Design the link that turns on a welding robot's vertical axis and carries its shoulder. Datum: that axis, at the mounting face of reducer 1, robot upright.

- Reducer 1, below: pilot 210 mm, twelve M10 on 232.
- Centre gear: 172 mm over its teeth, 37 to 53 mm up, with a 95 x 10 mm bearing above it and a 60 mm cable tube through it.
- Motor 1: 110 mm behind the axis, face 83 mm up, pilot 110, four M8 on 145. Its pinion is 56 mm over the teeth, 35 to 55 mm up.
- Shoulder axis: horizontal, 195 mm forward, 212 up. Reducer 2's face is 52 mm to the arm's side (pilot 208, twelve M10 on 227); motor 2's face is 12 mm to the other side, same flange as motor 1. The input gear's 40 mm hub passes between them.
- Two shoulder stop blocks beside reducer 2, 54 kN each: 40 x 46 mm, two M10 and a 10 mm dowel in each, and a 45 mm bumper, 40 mm tall, on the struck face. The arm's lug (50 mm wide, radius 146, 20° behind upright at zero) meets the bumpers just past 80° back and 135° forward.
- Base stop: 55 mm bumpers, 38 mm tall, on both sides of a 21 mm blade, at radius 241, 25.5 mm up, directly behind; met just past ±165° with 80 kN.
- On top, level with motor 1's face (lengthwise x across): tube cap, four M5 on 56 x 92, centred 6 mm to motor 2's side; hose hanger, four M6 on 50 x 22, centred 72 mm to the arm's side.
- Gauge pins at zero: 5 mm into the base, 144.5 mm from the vertical axis to motor 2's side; 8 mm into the arm, 50 mm behind the shoulder axis and 137 mm above it.

The gears run in grease. The robot works hung from a gantry. 400 a year.

Two drives at right angles and an 80 kN blow meet in one piece, so I cast it in sand and mill it from four sides. I choose ductile iron because the blow lands on a projecting dog, where grey iron could crack.

The lower part is a drum around the centre gear. Its cored room leaves 5 mm beside the teeth, and the wall there is about 12 mm. The roof holds the bearing's seat and a lip seal for the cable tube, so the drum is also the grease room.

The shoulder is an upright ear of 134 mm radius. Reducer 2 sits in one side and motor 2 on the other, with 24 mm of iron between the motor's face and the reducer's room.

The dog points forward, opposite the base stop, which frees the ±165°. Its flanks are turned 12° to lie flat on a partly crushed bumper. That makes it thinnest at its neck, so from there it flares to about 113 mm wide at the edge of the disc under the drum.

CAD program (CadQuery, mm):

```python
"""Turret, drawn upright: x forward, z up, and s = -y toward the arm's side. The origin is on the vertical axis, 210 mm below reducer 1's mounting face."""

import math
import cadquery as cq

SHOULDER_X, SHOULDER_Z = 195, 422
RANGE_2 = (-80, 135)


def on_x(x, y=0, z=0, way=1):
    return cq.Plane((x, y, z), (0, 1, 0), (way, 0, 0))


def on_s(s, x=0, z=0, way=1):
    return cq.Plane((x, -s, z), (1, 0, 0), (0, -way, 0))


def on_z(z, x=0, y=0, way=1):
    return cq.Plane((x, y, z), (1, 0, 0), (0, 0, way))


def polar(radius, angle, u=0, v=0):
    return u + radius * math.cos(math.radians(angle)), v + radius * math.sin(math.radians(angle))


def ring(circle, count, start=0):
    return [polar(circle / 2, start + 360 * k / count) for k in range(count)]


def corners(du, dv, u=0, v=0):
    return [(u + a * du / 2, v + b * dv / 2) for a, b in ((1, 1), (-1, 1), (-1, -1), (1, -1))]


def on_stops(stop, *spots):
    """These places (behind the struck face, across it) on the block that ends the lug's way anticlockwise, then on the other."""
    ends = [(stop.angle - limit + way * STOP_TURN, way) for limit, way in zip(stop.range, (1, -1))]
    return [polar(stop.lug / 2 + 0.75 * stop.bumper_tall + behind, angle + 90 * way, *polar(stop.radius - way * across, angle)) for angle, way in ends for behind, across in spots]


DRAFT = 1.5
STOCK = 3
LEAD_IN = 0.6
END_FLOAT = 0.3
PITCH = {3: 0.5, 4: 0.7, 5: 0.8, 6: 1, 8: 1.25, 10: 1.5, 12: 1.75, 16: 2}
GROOVE_DEPTH = 1.6


class Bolts:
    def __init__(self, d, length, on, spots, grip, way=1):
        self.d, self.length, self.on, self.spots, self.grip, self.way = d, length, on, spots, grip, way


class Round:
    def __init__(self, bore, outside, width):
        self.bore, self.outside, self.width = bore, outside, width


class Servo:
    def __init__(self, pilot, circle, flange):
        self.pilot, self.circle, self.flange = pilot, circle, flange


class Cycloid:
    def __init__(self, thick, pilot, rear):
        self.thick, self.pilot, self.rear = thick, pilot, rear


class Stop:
    def __init__(self, radius, lug, angle, range, bumper_tall, block, dowel):
        self.radius, self.lug, self.angle, self.range = radius, lug, angle, range
        self.bumper_tall, self.block, self.dowel = bumper_tall, block, dowel


SERVO_130 = Servo(110, 145, 14)
REDUCER_1 = Cycloid(20, 210, 12)
REDUCER_1_FACE = 60
REDUCER_2 = Cycloid(20, 208, 15)
BEARING_6815 = Round(75, 95, 10)
SEAL_1 = Round(60, 75, 8)
SEAL_2 = Round(40, 55, 8)
BUMPER_1_TALL, BUMPER_2_TALL = 38, 40
STOP_1_BLADE = (21, 76)
DOG_X, DOG_Z, DOG_TURN, DOG_NECK = (108, 302), (211, 290), 12, 213
DOG_FLARE, DOG_ROOT_Z, DOG_KNEE_X = [(107, 86), (198, 24)], 234, 212
STOP_2 = Stop(146, 50, 110, RANGE_2, BUMPER_2_TALL, (40, 46, 45), (31, 0))
STOP_TURN = 7
STOP_DOWEL = (10, 24)
STOP_DOWEL_DEPTH = 16
GAUGE = {1: 5, 2: 8}
ZERO = {1: (0, 144.5), 2: polar(STOP_2.radius, STOP_2.angle)}
ZERO_BOSS = {2: 20}
FIXTURE, TURRET_HOLES = 7, ring(268, 4, 45)  # the castings are screwed down by these to be machined
DECK = 150
TURRET_UNDER, TURRET_TOP = DECK + REDUCER_1_FACE, 293
MODULE_1 = 2
PINION_TEETH = 26
CENTRE_TEETH = 84
MOTOR_1_X = -MODULE_1 * (PINION_TEETH + CENTRE_TEETH) / 2
GEAR_ROOF, PINION_ROOM, PINION_FLOOR, MOTOR_1_SEAT = 266, 62, 242, 5 + GROOVE_DEPTH  # an O-ring lies under the motor's pilot
TUBE_D = 60
TUBE_CAP = (76, 106, 6)
CAP_Y = 6
HANGER_SHEET = 6
CASE_1_SCREWS = Bolts(10, 35, on_z(TURRET_UNDER - REDUCER_1.thick), ring(232, 12, 15), REDUCER_1.thick, -1)
MOTOR_1_SCREWS = Bolts(8, 25, on_z(TURRET_TOP + SERVO_130.flange, MOTOR_1_X), ring(SERVO_130.circle, 4, 45), SERVO_130.flange)
HANGER_SCREWS = Bolts(6, 16, on_z(TURRET_TOP + HANGER_SHEET), corners(50, 22, 0, -72), HANGER_SHEET)
CAP_SCREWS = Bolts(5, 12, on_z(TURRET_TOP + TUBE_CAP[2]), corners(56, 92, 0, CAP_Y), TUBE_CAP[2])
GREASE_1 = Bolts(8, 8, on_z(TURRET_TOP), [(-22, 70), (22, 70)], 0)
EAR_R, EAR_NEAR, EAR_FAR, EAR_FLOOR = 134, -6, 46, 12
MOTOR_2_S, CASE_2_S = -12, 52
CASE_2_SCREWS = Bolts(10, 35, on_s(CASE_2_S + REDUCER_2.thick, SHOULDER_X, SHOULDER_Z), ring(227, 12), REDUCER_2.thick)
MOTOR_2_SCREWS = Bolts(8, 25, on_s(MOTOR_2_S - SERVO_130.flange, SHOULDER_X, SHOULDER_Z), ring(SERVO_130.circle, 4, 45), SERVO_130.flange, -1)
STOP_2_SCREWS = Bolts(10, 50, on_s(CASE_2_S + 30, SHOULDER_X, SHOULDER_Z), on_stops(STOP_2, (13, 12.5), (13, -12.5)), 30)
GREASE_2 = Bolts(8, 8, on_s(MOTOR_2_S, SHOULDER_X, SHOULDER_Z), [(0, 82), (0, -82)], 0, -1)


def turned(outline, on=cq.Plane.XY()):
    """The (radius, height) outline turned about the plane's normal. A third value is the radius of that corner."""
    points = [cq.Vector(*p[:2]) for p in outline]
    ends = []
    for k, corner in enumerate(points):
        back, ahead = (points[k - 1] - corner).normalized(), (points[(k + 1) % len(points)] - corner).normalized()
        radius = outline[k][2] if len(outline[k]) > 2 else 0
        reach = radius / math.tan(back.getAngle(ahead) / 2)
        ends.append((corner + back * reach, corner + ahead * reach, radius))
    half = cq.Workplane(cq.Plane(on.origin, on.xDir, -on.yDir)).moveTo(ends[-1][1].x, ends[-1][1].y)
    for start, end, radius in ends:
        half = half.lineTo(start.x, start.y)
        if radius:
            half = half.tangentArcPoint(end, relative=False)
    return half.close().revolve(360, (0, 0, 0), (0, 1, 0))


def disc(d, height, on):
    return cq.Workplane(on).circle(d / 2).extrude(height)


def faced(on, d):
    """The machining stock on a round pad."""
    return disc(d, 3 * STOCK, on)


def seat(on, d, depth, lead=LEAD_IN):
    """A bore into the face, with its lead-in."""
    mouth = [(d / 2, -lead), (d / 2 + lead, 0)] if lead else [(d / 2, 0)]
    return turned([(0, 0), (0, -depth), (d / 2, -depth), *mouth], on)


def tangents(circles):
    """The straight runs of a band laid anticlockwise round circles (u, v, radius); a negative radius is a hollow."""
    runs = []
    for (u0, v0, r0), (u1, v1, r1) in zip(circles, circles[1:] + circles[:1]):
        side = math.degrees(math.atan2(v1 - v0, u1 - u0) - math.acos((r0 - r1) / math.hypot(u1 - u0, v1 - v0)))
        runs.append((polar(r0, side, u0, v0), polar(r1, side, u1, v1), side))
    return runs


def band(circles, on):
    """The outline round those circles."""
    runs = tangents(circles)
    outline = cq.Workplane(on).moveTo(*runs[-1][1])
    for k, (u, v, r) in enumerate(circles):
        turn = (runs[k][2] - runs[k - 1][2]) % 360 - 360 * (r < 0)
        outline = outline.threePointArc(polar(r, runs[k - 1][2] + turn / 2, u, v), runs[k][0]).lineTo(*runs[k][1])
    return outline.close()


def oblong(u0, u1, v0, v1, r):
    return [(u1 - r, v1 - r, r), (u0 + r, v1 - r, r), (u0 + r, v0 + r, r), (u1 - r, v0 + r, r)]


def centred(du, dv, r, u=0, v=0):
    return oblong(u - du / 2, u + du / 2, v - dv / 2, v + dv / 2, r)


def slab(circles, on, height):
    return band(circles, on).extrude(height)


def drafted(circles, on, height, edge=0, draft=DRAFT):
    """The outline drawn from the plane with draft, its far edge rounded."""
    block = band(circles, on).extrude(abs(height), taper=draft)
    if edge:
        block = block.faces(cq.selectors.DirectionMinMaxSelector(on.zDir)).edges().fillet(edge)
    return block if height > 0 else block.mirror(on.zDir, on.origin)


def pad(on, d, height, edge=2):
    """A round cast boss that stands on the plane."""
    return turned([(0, 0), (d / 2 + abs(height) * math.tan(math.radians(2 * DRAFT)), 0), (d / 2, height, edge), (0, height)], on)


def turned_at(on, spots, outline, way=1):
    tool = turned(outline, on_z(0, way=way)).val()
    return cq.Workplane(on).pushPoints(spots).eachpoint(lambda place: tool.moved(place), True)


def thread_depth(bolts):
    return bolts.length - bolts.grip + 2 * PITCH[bolts.d]


def tapped(bolts, through=0):
    """The threads for these screws: blind, with the drill's run-out and point, or through so much."""
    r, core, top = bolts.d / 2, (bolts.d - PITCH[bolts.d]) / 2, -bolts.grip
    end = top - (through or thread_depth(bolts))
    floor = end - 2 * PITCH[bolts.d]
    point = [(0, end)] if through else [(core, end), (core, floor), (0, floor - core * math.tan(math.radians(20)))]
    return turned_at(bolts.on, bolts.spots, [(0, top + 0.3), (r, top + 0.3), (r, end), *point], bolts.way)


def holes(on, spots, d, depth):
    return cq.Workplane(on).pushPoints(spots).circle(d / 2).extrude(-depth)


def reamed(on, spots, d, depth, run_out=1):
    """Blind dowel holes, with the drill's run-out and point."""
    core = d / 2 - 0.1
    floor = -depth - run_out
    return turned_at(on, spots, [(0, 0), (d / 2, 0), (d / 2, -depth), (core, -depth), (core, floor), (0, floor - core * math.tan(math.radians(20)))])


def stop_pads(stop, grow):
    """The outlines of the pads under a pair of stop blocks."""
    length, width, _ = stop.block
    spots = on_stops(stop, *corners(length - 6, width - 6, length / 2))
    return [[(u, v, 3 + grow) for u, v in spots[k:k + 4]] for k in (0, 4)]


TURRET_GATE = MOTOR_1_X - 69  # the gate is milled off flush with the wall
TURRET_PAD = oblong(-200, 42, -110, 110, 12)
EAR = [(SHOULDER_X, SHOULDER_Z, EAR_R), (60, 262, 10), (130, 226, 10), (174, 228, 15), (218, 249, -22), (290, 281, 18)]


def dog_half(x):
    """Half the thickness of the turret's wedge, so far from axis 1."""
    return x * math.tan(math.radians(DOG_TURN)) - (STOP_1_BLADE[0] / 2 + 0.75 * BUMPER_1_TALL) / math.cos(math.radians(DOG_TURN))


def dog():
    top, _, root, tip = oblong(*DOG_X, *DOG_Z, 8)
    side = [top, (DOG_KNEE_X, *top[1:]), (root[0], DOG_ROOT_Z - 8, 8), root, tip]
    flank = DOG_FLARE + [(x, dog_half(x)) for x in (DOG_NECK, DOG_X[1] + 1)]
    plan = (
        cq.Workplane("XY")
        .polyline([(x, -y) for x, y in flank] + flank[::-1])
        .close()
        .extrude(DOG_Z[1] + 1)
        .edges("|Z")
        .filter(lambda e: DOG_X[0] < e.Center().x < DOG_X[1])
        .fillet(16)
    )
    return drafted(side, on_s(0), 90).union(drafted(side, on_s(0), -90)).intersect(plan)


def turret_skin():
    shoulder = on_s(0, SHOULDER_X, SHOULDER_Z)
    skin = turned([(0, TURRET_UNDER - STOCK), (150, TURRET_UNDER - STOCK), (150, 228, 10), (130, 243, 12), (104, 247, 8), (101, 274, 10), (0, 286)])
    for way in (1, -1):
        skin = (
            skin
            .union(drafted(oblong(MOTOR_1_X - 70, MOTOR_1_X + 74, 232, TURRET_TOP + STOCK + 2, 8), on_s(0), 68 * way, 6))
            .union(drafted(oblong(-48, 41, 252, TURRET_TOP + STOCK + 3, 6), on_s(0), 96 * way, 6))
            .union(drafted(oblong(TURRET_GATE - 4, MOTOR_1_X, 252, 290, 1), on_s(0), 26 * way))
        )
    skin = (
        skin
        .union(drafted(EAR, on_s(0), EAR_FAR, 6))
        .union(drafted(EAR, on_s(0), EAR_NEAR, 4))
        .union(pad(on_s(EAR_FAR - 10, SHOULDER_X, SHOULDER_Z), 250, CASE_2_S + STOCK - EAR_FAR + 10))
        .union(pad(shoulder, 196, MOTOR_2_S - STOCK))
    )
    for plan in (*stop_pads(STOP_2, 2.5), centred(ZERO_BOSS[2] + 4, ZERO_BOSS[2] + 14, ZERO_BOSS[2] / 2, ZERO[2][0], ZERO[2][1] - 5)):
        for height in (CASE_2_S + STOCK, EAR_NEAR - 1):
            skin = skin.union(drafted(plan, shoulder, height, draft=1.2))
    return skin.union(dog()).cut(turned([(0, EAR_FLOOR), (96, EAR_FLOOR, 8), (100, 70), (0, 70)], shoulder))


def turret_room():
    return turned([(0, TURRET_UNDER - 12), (93, TURRET_UNDER - 12), (91, GEAR_ROOF, 4), (26, GEAR_ROOF, 4), (26, TURRET_TOP + 10), (0, TURRET_TOP + 10)])


def make_turret():
    under, top, motor_1 = on_z(TURRET_UNDER, way=-1), on_z(TURRET_TOP), on_z(TURRET_TOP, MOTOR_1_X)
    case_2, motor_2 = on_s(CASE_2_S, SHOULDER_X, SHOULDER_Z), on_s(MOTOR_2_S, SHOULDER_X, SHOULDER_Z, -1)
    turret = (
        turret_skin()
        .cut(turret_room())
        .cut(disc(306, 12, under))
        .cut(seat(under, REDUCER_1.pilot, REDUCER_1.rear + 1))
        .cut(seat(on_z(GEAR_ROOF, way=-1), BEARING_6815.outside, BEARING_6815.width + END_FLOAT, 1))  # H7: the outer ring slides in as the turret is lowered
        .cut(seat(on_z(GEAR_ROOF, way=-1), BEARING_6815.outside - 6, BEARING_6815.width + 2, 0))
        .cut(slab(TURRET_PAD, top, 10))
        .cut(slab(centred(80, 70, 1, 0, 265), on_x(TURRET_GATE), -8))
        .cut(seat(top, SEAL_1.outside, SEAL_1.width))
        .cut(seat(top, TUBE_D + 4, 20, 0))
        .cut(seat(motor_1, SERVO_130.pilot, MOTOR_1_SEAT))
        .cut(seat(motor_1, PINION_ROOM, TURRET_TOP - PINION_FLOOR, 0))
        .cut(faced(case_2, 330))
    )
    for plan in stop_pads(STOP_2, 3):
        turret = turret.cut(slab(plan, case_2, STOCK + 1))
    turret = (
        turret
        .cut(seat(case_2, REDUCER_2.pilot, REDUCER_2.rear + 1))
        .cut(faced(motor_2, 204))
        .cut(seat(motor_2, SERVO_130.pilot, 6))
        .cut(seat(on_s(MOTOR_2_S + 6, SHOULDER_X, SHOULDER_Z, -1), SEAL_2.outside, SEAL_2.width))
        .cut(seat(motor_2, SEAL_2.bore + 8, 30, 0))
    )
    for bolts in (CASE_1_SCREWS, MOTOR_1_SCREWS, HANGER_SCREWS, CAP_SCREWS, CASE_2_SCREWS, MOTOR_2_SCREWS, STOP_2_SCREWS):
        turret = turret.cut(tapped(bolts))
    return (
        turret
        .cut(reamed(case_2, on_stops(STOP_2, STOP_2.dowel), STOP_DOWEL[0], STOP_DOWEL_DEPTH))
        .cut(holes(on_z(TURRET_UNDER + 30), [ZERO[1]], GAUGE[1], 30))
        .cut(holes(case_2, [ZERO[2]], GAUGE[2], CASE_2_S - EAR_NEAR + 2))
        .cut(holes(on_z(TURRET_UNDER + 40), TURRET_HOLES, FIXTURE, 40))
        .cut(tapped(GREASE_1, through=30))
        .cut(tapped(GREASE_2, through=28))
    )


result = make_turret()
```
